Design the joint between a landing leg and the underside of a drone's front cross tube, right-hand side. We need 20,000 a year.

- The cross tube's underside is 60 mm wide, flat but for its long edges, which are rounded to a 4 mm radius, and ends 190 mm from the aircraft's centreline. It offers M6 tapped holes on its own centreline, 108 and 134 mm out.
- The leg is a 25 mm round tube. Its axis meets the underside 159 mm out and 1 mm forward of the tube's centreline, and runs down 9° outward and 9° forward of square. The leg's end stops 14.5 mm short of the underside, measured along the leg.
- The leg has a 5.2 mm cross hole 24 mm from its end, square to the skid's plane.
- Worst landing: 760 N upward at the foot, 232 mm from the aircraft's centreline and 40 mm aft of the cross tube's.
- Wet fertiliser, mud, hose washing.

A compound angle, a flat flange and a round socket in one piece suit die casting at this volume, so it is A380. Only the socket is milled, to 25.1 mm, because the cast bore needs draft.

The socket grips 44 mm of leg. Its outside tapers from 35 mm, which leaves nearly 4 mm of wall at the mouth, and a chamfer there leads the tube in. An M5 bolt through the existing cross hole keeps the leg from pulling out.

Both M6 holes lie inboard of the leg, so the flange is 53 × 88 mm and runs on past the leg to 184 mm from the centreline. A landing tries to tip it about that outer edge: 760 N × 48 mm, shared by screws 50 and 76 mm away, puts about 330 N on the farther one. The foot's 40 mm offset aft adds about 200 N. Together that is little for an M6. The flange is 6 mm thick with sloping edges. The core runs right through the socket to the flange, which saves metal.

The part in build123d (millimetres):

```python
"""Front right skid bracket. The origin is the middle of the leg's top end; z runs down the leg and y points inboard."""

from collections import namedtuple
from functools import cache
from math import cos, radians, tan
from build123d import *

LEAD_IN = 0.8  # chamfer at the mouth of sockets and seats
PITCH = {2.5: 0.45, 3: 0.5, 4: 0.7, 5: 0.8, 6: 1, 8: 1.25, 12: 1.75}
CLEAR = {3: 3.4, 4: 4.5, 5: 5.5, 6: 6.6}
FRAME_SLOPE = 10.5
FRONT_X, FRONT_Z, REAR_X = -315, 513, 280
HINGE_LEAN = {"front": 1.5, "rear": 6}
CROSS_H = 76
RAIL_SPAN = (REAR_X - FRONT_X) / cos(radians(FRAME_SLOPE))
SKID_D = 25
SKID_Y = 232
SKID_LEAN = 9
HOOP = [(-320, 450), (-380, 130), (-330, 0), (-240, 0), (-122, 88), (178, 88), (297, 0), (400, 0), (418, 125), (268, 560)]
FOOT_D = 33
LEG_SOCKET, LEG_BORE, LEG_BOLT_Z, LEG_FLANGE_T = 44, SKID_D + 0.1, 24, 6
LEG_FLANGE = {"front": (-25, 28, -184), "rear": (-41, 15, -163)}
LEG_SCREW_Y = {"front": (108, 134), "rear": (86, 109)}
FLIP = Rot(180, 0, 0)
CUT = Mode.SUBTRACT


def spot(place, x=0, y=0, z=0):
    return (place * Pos(x, y, z)).position


RAIL = Pos(FRONT_X, 0, FRONT_Z) * Rot(0, -FRAME_SLOPE, 0)
CROSS = {"front": Pos(RAIL.position) * Rot(0, HINGE_LEAN["front"], 0), "rear": Pos(spot(RAIL, RAIL_SPAN)) * Rot(0, HINGE_LEAN["rear"], 0)}


def hoop_place(side):
    return Pos(0, side * SKID_Y, FOOT_D / 2) * Rot(90 + side * SKID_LEAN, 0, 0)


def leg_line(end):
    return [Vector(p) for p in (HOOP[:2] if end == "front" else HOOP[:-3:-1])]


def leg_place(end, side):
    """On the leg's top end, z down the leg, y square to the hoop."""
    top, knee = leg_line(end)
    return hoop_place(side) * Location(Plane(top, x_dir=Vector(0, 0, 1).cross(knee - top), z_dir=knee - top))


Bore = namedtuple("Bore", "at along d depth kind through sink fine", defaults=("drilled", True, 0, None))


def outline(points, r=0, grow=0):
    """A polygon with rounded corners."""
    points = [tuple(p) for p in points]
    if sum(a[0] * b[1] - a[1] * b[0] for a, b in zip(points, points[1:] + points[:1])) < 0:
        points.reverse()
    with BuildSketch() as sketch:
        Polygon(*points, align=None)
        if r:
            fillet(sketch.vertices(), r)
        if grow:
            offset(amount=grow)
    return sketch.sketch


def rect(x0, x1, y0, y1, r=0):
    return outline([(x0, y0), (x1, y0), (x1, y1), (x0, y1)], r)


def prism(sketch, z0, z1, draft=0, on=Plane.XY):
    """The sketch at z0, extruded to z1 and narrowing by the draft."""
    body = extrude(sketch, abs(z1 - z0), dir=(0, 0, 1), taper=draft, mode=Mode.PRIVATE).solid()
    return (body if z1 > z0 else body.mirror(Plane.XY)).move(on.location * Pos(0, 0, z0))


def pad(sketches, z0, z1, draft=0, on=Plane.XY, mode=Mode.ADD):
    add([prism(sketch, z0, z1, draft, on) for sketch in (sketches if isinstance(sketches, list) else [sketches])], mode=mode)


def pins(points, d, z0, z1, draft=0, on=Plane.XY):
    """Round pins, d across at z0 and narrowing toward z1."""
    height = abs(z1 - z0)
    planes = [Plane(on.from_local_coords((x, y, z0)), x_dir=on.x_dir, z_dir=on.z_dir * (z1 - z0)) for x, y in points]
    if draft:
        return [Solid.make_cone(d / 2, d / 2 - height * tan(radians(draft)), height, p) for p in planes]
    return [Solid.make_cylinder(d / 2, height, p) for p in planes]


CENTRE = [(0, 0)]


def bosses(points, d, z0, z1, draft=0, on=Plane.XY):
    add(pins(points, d, z0, z1, draft, on))


def holes(points, d, z0, z1, draft=0, on=Plane.XY):
    add(pins(points, d, z0, z1, draft, on), mode=CUT)


def spun(profile, on=Plane.XY):
    """A profile of (radius, z) points, revolved."""
    section = Face(Wire.make_polygon([on.from_local_coords((r, 0, z)) for r, z in profile]))
    return Solid.revolve(section, 360, Axis(on.origin, on.z_dir))


def lead_in(d, z, inward, on=Plane.XY):
    """Chamfers the mouth, at z, of a bore that is finished to d."""
    holes(CENTRE, d + 2 * LEAD_IN, z, z + inward * 2 * LEAD_IN, 45, on)


def drilled(bores):
    """Drilled, reamed and tapped holes; a blind one ends in the drill's point."""
    tools = []
    for b in bores:
        r, point = b.d / 2, 0.3 * b.d
        profile = [(0, -1), (r, -1), (r, b.depth), (0, b.depth + (0 if b.through else point))]
        if b.kind == "tapped" and not b.through:
            core, run_out = (b.d - PITCH[b.d]) / 2, b.depth + 3 * PITCH[b.d]
            profile[3:] = [(core, b.depth), (core, run_out), (0, run_out + 0.6 * core)]
        if b.sink:
            profile[1:2] = [(b.sink / 2 + 1, -1), (r, b.sink / 2 - r)]
        tools.append(spun(profile, Plane(b.at, z_dir=b.along)))
    if tools:
        add(tools, mode=CUT)


def leg_flange(end, side=1):
    """The cross tube's underside, as the skid bracket sees it; z points down."""
    return Plane(leg_place(end, side).inverse() * CROSS[end] * Pos(0, 0, -CROSS_H / 2) * FLIP)


@cache
def skid_bracket_casting(end):
    flange = leg_flange(end)
    with BuildPart() as bracket:
        bosses(CENTRE, SKID_D + 10, -24, LEG_SOCKET, 1)
        split(bisect_by=flange)
        pad(rect(*LEG_FLANGE[end], 12 - LEG_SCREW_Y[end][0], 12), 0, LEG_FLANGE_T, 30, flange)
        holes(CENTRE, SKID_D - 0.6, LEG_SOCKET, 0.5, 1)
        holes(CENTRE, SKID_D - 3.4, 0.5, -30, 1.5)
        lead_in(LEG_BORE, LEG_SOCKET, -1)
    return bracket.part


def skid_bracket_bores(end, side=1):
    flange = leg_flange(end, side)
    return [Bore((0, SKID_D / 2 + 4.5, LEG_BOLT_Z), (0, -1, 0), 5.2, SKID_D + 9),
            *(Bore(flange.from_local_coords((0, -side * y, LEG_FLANGE_T)), -flange.z_dir, CLEAR[6], LEG_FLANGE_T) for y in LEG_SCREW_Y[end])]


@cache
def skid_bracket(end):
    with BuildPart() as bracket:
        add(skid_bracket_casting(end))
        holes(CENTRE, LEG_BORE, 0, LEG_SOCKET)
        drilled(skid_bracket_bores(end))
    return bracket.part


result = skid_bracket('front')
```
